This is one side of a camera mount's turning yoke. The other side meets it on the vertical plane through the pan axis. Measure from that plane, that axis and the top of the pan servo's tabs, in mm.

- Pan servo, gripped between both sides: case 22.4–23.2 x 11.8–12.5, its middle 5.4 behind the axis, from 4.2 below to 18.6 above; tabs 32.2 overall, 2.1–2.5 thick.
- Other side: two 2 mm screws entering 5.8, through spigots 3.4 wide and 0.8 high; 9.1 ahead and 19.9 behind, 2.5 up.
- Tilt axis: 17.5 ahead, 21.6 up. A fixed servo horn, outer face 18.3 out, 1.5 thick: 7 hub, 4.2 tip centred 12.3 rearward; 1.4 x 4 screws at 6.5 and 10.5.
- Tilt servo: turns up to 13.8 out.
- Camera plate: back 6.1 from the tilt axis, swinging from 60° up to straight down. Seen upright, it reaches 15.8 out from 1.6 above that axis upward, and 11.2 out below that.

Stall torque 0.16 N m; dry outdoors; 100,000 yearly.

Two jobs meet here: gripping a servo whose size varies, and holding a horn against 0.16 N m.

The bay is cut for a case of 23.4 x 12.8 mm, over the largest. Ribs 0.55 mm high crush at its side and ends and under the tabs, so the smallest is tight too. The slots' roofs set the servo's height.

An arm straight below the tilt axis would be struck when the plate faces down. This one rises behind and reaches 5.6 mm forward to a round tip of 4.8 mm radius. It is 2 mm thick, its inner face 14.5 mm out, clear of the tilt servo.

The horn lies in a teardrop recess with a 1 mm rim, which takes about 160 / 12.3 = 13 N at the tail. Its screws come from inside, with heads sunk 1 mm.

PA6 holds the screws in plain 1.6 mm pilot holes. The injection mould opens along the tilt axis without slides.

The part in build123d (millimetres):

```python
"""Horn half, on the +y side. Origin: lower front edge of the box, on the seam; x runs rearward, z up.
The pan axis is at x = 11.9 and the top of the pan servo's tabs at z = 3.8."""

from math import radians, tan
from build123d import *

DRAFT = 1
RIB_DRAFT = 0.6  # ribs, bores and seats
EDGE_R = 0.4
LEAD_IN = 0.3
FIT = 0.1  # a side, round a horn in its pocket or a spigot in its socket
SERVO_L, SERVO_W = 22.6, 12
SERVO_R = 0.8
TAB_T = 2.2
HORN_T = 1.5
HUB_D = 7
ARM_HORN_L = 12.3
ARM_HORN_TIP_D = 4.2
PILOT_D = 1.6
HORN_CLEAR_D = 1.6
BOX_L, BOX_Y, BOX_R = 34.6, 9.7, 2
STEP_Z, STEP_Y, DECK_Z, DECK_Y, DECK_LIP = 7, 12.8, 9, 11.2, 0.3
ARM_Y, ARM_T, ARM_FOOT_Z, ARM_INNER_FOOT_Z = 16.5, 2, 11.3, 12.1
AXIS_X, AXIS_Z, TIP_R = -5.6, 25.4, 4.8  # the tilt axis; the tilt servo and camera plate swing clear of the pan servo and its lead
CREST, POINT_Z, THROAT_R = (9.3, 28.5), 9.2, 1.5
WINDOW_X, WINDOW_Z, WINDOW_CREST_X, WINDOW_HEEL_Z, WINDOW_R = (5.2, 19.4), (12.4, 21.3), 10, 14.4, 0.8
GUSSET_PITCH, GUSSET_T, GUSSET_Z = 14.5, 1.4, 4.2  # under the step
FLOOR_T, SIDE_WALL, END_WALL = 1.2, 2, 1
BAY_PLAY, CRUSH, CRUSH_TAPER = 0.4, 0.15, 4  # a side; how far a rib reaches into the servo; lead-in of the ribs that it slides onto
SIDE_RIB_PITCH, END_RIB_Z, TAB_RIB_X = 18, 8, 4.2
YOKE_SCREW_PITCH = 29
YOKE_SCREW_Z = 6.3
SCREW_BOSS_X = 5.4
PILOT_L = 7.5
SPIGOT_D = 3.4
SPIGOT_H = 0.8
RIM_Y, RIM_W = 18.3, 1  # round the arm horn
ARM_SCREW_HOLES = (6.5, 10.5)  # behind the tilt axis
ARM_BORE_D, ARM_BORE_H = 3, 1  # sink the horn screws' heads, so that full thread runs right through the horn
SLOT_TOP = FLOOR_T + BAY_PLAY + TAB_T
ARM_SCREW_Y = ARM_Y - ARM_T + ARM_BORE_H
YOKE_SCREW_XS = ((BOX_L - YOKE_SCREW_PITCH) / 2, (BOX_L + YOKE_SCREW_PITCH) / 2)


def lean(length, angle=DRAFT):
    """How far a drafted face moves over that length."""
    return length * tan(radians(angle))


def side_plane(y):
    """Sketch plane at y with the piece's x and z as its axes; its normal is -y."""
    return Plane.XZ.offset(-y)


def face_plane(x):
    """Sketch plane at x with the piece's y and z as its axes; its normal is +x."""
    return Plane.YZ.offset(x)


def tangent_point(point, centre, radius, side):
    """Where a line from point touches the circle; side is 1 or -1."""
    away = Vector(point) - Vector(centre)
    along = radius / away.length
    across = side * (1 - along**2) ** 0.5
    way = away.normalized()
    return Vector(centre) + (way * along + Vector(-way.Y, way.X) * across) * radius


def corners_at(sketch, *points):
    """The sketch's corners nearest to the points."""
    return [sketch.vertices().sort_by_distance(Vector(p))[0] for p in points]


def teardrop(margin):
    """Outline of the arm horn, grown by margin."""
    hub, tip = HUB_D / 2 + margin, ARM_HORN_TIP_D / 2 + margin
    slope = (hub - tip) / ARM_HORN_L
    rise = (1 - slope**2) ** 0.5
    with BuildSketch() as outline:
        with BuildLine():
            flank = Line((hub * slope, hub * rise), (ARM_HORN_L + tip * slope, tip * rise))
            other = Line((hub * slope, -hub * rise), (ARM_HORN_L + tip * slope, -tip * rise))
            ThreePointArc(flank @ 0, (-hub, 0), other @ 0)
            ThreePointArc(flank @ 1, (ARM_HORN_L + tip, 0), other @ 1)
        make_face()
    return outline.sketch


YOKE_INSIDE = [(0, DECK_Z - lean(DECK_Y)), (DECK_Y, DECK_Z), (ARM_Y - ARM_T, ARM_INNER_FOOT_Z), (ARM_Y - ARM_T, 2 * AXIS_Z)]


def yoke_skin():
    """Outside of the +y half, still solid: box, step and arm."""
    axis, throat = (AXIS_X, AXIS_Z), (0, AXIS_Z - TIP_R)
    point = (BOX_L + DECK_LIP, POINT_Z)
    with BuildPart() as skin:
        with BuildSketch(side_plane(0)) as side:
            with BuildLine():
                edge = Polyline((AXIS_X, throat[1]), throat, (0, 0), (BOX_L, 0), (BOX_L, STEP_Z), (point[0], STEP_Z), point, CREST, tangent_point(CREST, axis, TIP_R, 1))
                ThreePointArc(edge @ 1, (AXIS_X - TIP_R, AXIS_Z), edge @ 0)
            make_face()
            fillet(corners_at(side, (0, 0), (BOX_L, 0), CREST), BOX_R)
            fillet(corners_at(side, throat), THROAT_R)
        extrude(amount=-ARM_Y)
        draft(skin.faces() - skin.faces().filter_by(Axis.Y), Plane((0, BOX_Y, 0), z_dir=(0, 1, 0)), DRAFT)
        with BuildSketch(Plane.YZ):
            Polygon((0, -FLOOR_T), (BOX_Y, -FLOOR_T), (BOX_Y, STEP_Z), (STEP_Y, STEP_Z + lean(STEP_Y - BOX_Y)), (ARM_Y, ARM_FOOT_Z), (ARM_Y, 2 * AXIS_Z), *YOKE_INSIDE[::-1], align=None)
        extrude(amount=2 * BOX_L, both=True, mode=Mode.INTERSECT)
        box_side = skin.faces().filter_by(Axis.Y).sort_by_distance((BOX_L / 2, BOX_Y, STEP_Z / 2))[0]
        fillet(box_side.edges().sort_by(Axis.Z)[:-1], EDGE_R)
    return skin.part


def servo_bay():
    """Room for the pan servo's case, through floor and deck. Its two grooves leave the crush ribs for the case's side."""
    depth, rib = SERVO_W / 2 + BAY_PLAY, 2**0.5 * (BAY_PLAY + CRUSH)
    with BuildPart() as bay:
        with BuildSketch(side_plane(0)):
            with Locations((BOX_L / 2, DECK_Z / 2)):
                Rectangle(SERVO_L + 2 * BAY_PLAY, 2 * DECK_Z)
        extrude(amount=-depth, taper=RIB_DRAFT)
        with BuildSketch():
            with Locations((BOX_L / 2, depth)):
                with GridLocations(SIDE_RIB_PITCH, 0, 2, 1):
                    Rectangle(rib, rib, rotation=45)
        extrude(amount=2 * DECK_Z, both=True, mode=Mode.SUBTRACT)
    return bay.part


def yoke_half():
    """What both halves share, as the +y half."""
    room_y, slot_high = BOX_Y - SIDE_WALL, SLOT_TOP + lean(SERVO_W / 2, RIB_DRAFT)
    rib = 2**0.5 * (BAY_PLAY + CRUSH) + 2 * lean(room_y - SERVO_W / 2 + SERVO_R, CRUSH_TAPER)
    (x0, x1), (z0, z1) = WINDOW_X, WINDOW_Z
    with BuildPart() as half:
        add(yoke_skin())
        with BuildSketch(side_plane(ARM_Y)) as window:
            Polygon((x0, z0), (x1, z0), (x1, WINDOW_HEEL_Z), (WINDOW_CREST_X, z1), (x0, z1), align=None)
            fillet(window.vertices(), WINDOW_R)
        extrude(amount=ARM_T, taper=DRAFT, mode=Mode.SUBTRACT)
        arm_face = half.faces().filter_by(Axis.Y).sort_by(Axis.Y)[-1]
        fillet([e for e in arm_face.edges() if e.center().Z > ARM_FOOT_Z + FIT], EDGE_R)
        with BuildSketch(*[face_plane((BOX_L + side * GUSSET_PITCH) / 2) for side in (-1, 1)]):
            Polygon((BOX_Y, GUSSET_Z), (STEP_Y - EDGE_R, STEP_Z + FIT), (BOX_Y, STEP_Z + FIT), align=None)
        extrude(amount=GUSSET_T / 2, both=True)
        add(servo_bay(), mode=Mode.SUBTRACT)
        # room in the box; its ends are the slots for the servo's tabs, under the screw bosses
        with BuildSketch(side_plane(0)):
            with Locations((BOX_L / 2, FLOOR_T)):
                Rectangle(BOX_L - 2 * END_WALL, slot_high - FLOOR_T, align=(Align.CENTER, Align.MIN))
                Rectangle(BOX_L - 2 * SCREW_BOSS_X, STEP_Z - FLOOR_T, align=(Align.CENTER, Align.MIN))
        extrude(amount=-room_y, taper=RIB_DRAFT, mode=Mode.SUBTRACT)
        seam = half.edges().group_by(Axis.Y)[0]
        mouth = seam.filter_by_position(Axis.X, END_WALL - FIT, BOX_L - END_WALL + FIT).filter_by_position(Axis.Z, END_WALL / 2, DECK_Z - END_WALL / 2)
        chamfer(mouth.filter_by(GeomType.LINE), LEAD_IN)
        # crush ribs for the case's ends and under the tabs, which rise from the seam inward
        with BuildSketch(side_plane(room_y)):
            for pitch, z in ((SERVO_L + 2 * BAY_PLAY, END_RIB_Z), (BOX_L - 2 * TAB_RIB_X, FLOOR_T)):
                with Locations((BOX_L / 2, z)):
                    with GridLocations(pitch, 0, 2, 1):
                        Rectangle(rib, rib, rotation=45)
        extrude(amount=SERVO_W / 2, taper=CRUSH_TAPER)
    return half.part


def arm_counterbores():
    """Wells for the horn screws' heads, in the arm's inner face."""
    with BuildPart() as bores:
        with BuildSketch(side_plane(ARM_SCREW_Y)):
            with Locations(*[(AXIS_X + x, AXIS_Z) for x in ARM_SCREW_HOLES]):
                Circle(ARM_BORE_D / 2)
        extrude(amount=ARM_BORE_H)
    return bores.part


axis = (AXIS_X, AXIS_Z)
with BuildPart() as half:
    add(yoke_half())
    # raised rim round the arm horn's recess
    with BuildSketch(side_plane(RIM_Y)):
        with Locations(axis):
            add(teardrop(FIT + RIM_W))
    extrude(amount=RIM_Y - ARM_Y + EDGE_R)
    fillet(half.faces().sort_by(Axis.Y)[-1].edges(), EDGE_R)
    with BuildSketch(side_plane(RIM_Y)):
        with Locations(axis):
            add(teardrop(FIT))
    extrude(amount=HORN_T, mode=Mode.SUBTRACT)
    chamfer(half.faces().sort_by(Axis.Y)[-1].inner_wires().edges(), LEAD_IN)
    with BuildSketch(side_plane(RIM_Y - HORN_T)):
        with Locations(axis):
            Circle(HUB_D / 2 + FIT)
            with Locations(*[(x, 0) for x in ARM_SCREW_HOLES]):
                Circle(HORN_CLEAR_D / 2)
    extrude(amount=RIM_Y - ARM_Y + ARM_T - HORN_T, mode=Mode.SUBTRACT)
    add(arm_counterbores(), mode=Mode.SUBTRACT)
    # pilot holes for the yoke screws, with sockets for the spigots
    for diameter, depth in ((PILOT_D, PILOT_L), (SPIGOT_D + 2 * FIT, SPIGOT_H + 2 * FIT)):
        with BuildSketch(side_plane(0)):
            with Locations(*[(x, YOKE_SCREW_Z) for x in YOKE_SCREW_XS]):
                Circle(diameter / 2)
        extrude(amount=-depth, taper=RIB_DRAFT, mode=Mode.SUBTRACT)

result = half.part
```
